The last fraction of a millimetre on a vernier caliper is set by rolling a nut under the thumb. The nut stays in place while a screw that cannot turn moves through it.

Distances are from the nut's axis:

- The carriage holds the nut in a slot 13.00 mm long between two ground cheeks. The slot's roof is 6 mm above the axis. The carriage's lower, front and rear faces are each 4 mm from the axis, and the slot is open on those three sides.
- The screw is M4 × 0.5, in stainless steel.
- A thumb must be able to set 0.05 mm with ease, from any open side, with oily hands.
- End play between the cheeks must not exceed 0.05 mm, as it is felt as lost motion.
- The nut pushes with 17 N.

Production is 2,000 a year.

The slot's roof allows a radius below 6 mm, and the thumb needs more than 4 mm to reach the rim. I choose 10.5 mm diameter: the nut stands 1.25 mm proud on the three open sides and clears the roof by 0.75 mm. One turn moves the screw 0.5 mm, so 0.05 mm takes a tenth of the 33 mm rim, or 3.3 mm under the thumb.

The length is 12.97 mm, which leaves 0.03 mm of end play, or 22° of lost turn. That length matters most, so after turning, knurling, tapping and parting off, both ends are faced to size.

Stainless 303 machines well and resists coolant. Running it on a stainless screw calls for oil, and wear is to be tested, though 17 N is spread over a long thread. The M4 × 0.5 thread goes right through. The rims have 0.5 mm chamfers, so no sharp edge meets the thumb or scrapes the cheeks.

The model, in OpenSCAD:

```openscad
// Feed nut. Tapped through.

$fn = 96;

PLAY = 0.03;
SLOT_L = 13;
NUT_D = 10.5;
NUT_L = SLOT_L - PLAY;
NUT_CHAMFER = 0.5;
FEED_D = 4;

eps = 0.01;

// knurled on the lathe and drawn plain
module nut_blank() {
    r = NUT_D / 2;
    h = NUT_L / 2;
    rotate_extrude()
        polygon([
            [0, -h],
            [r - NUT_CHAMFER, -h],
            [r, -h + NUT_CHAMFER],
            [r, h - NUT_CHAMFER],
            [r - NUT_CHAMFER, h],
            [0, h]
        ]);
}

difference() {
    nut_blank();
    cylinder(d = FEED_D, h = NUT_L + 2 * eps, center = true);
}
```
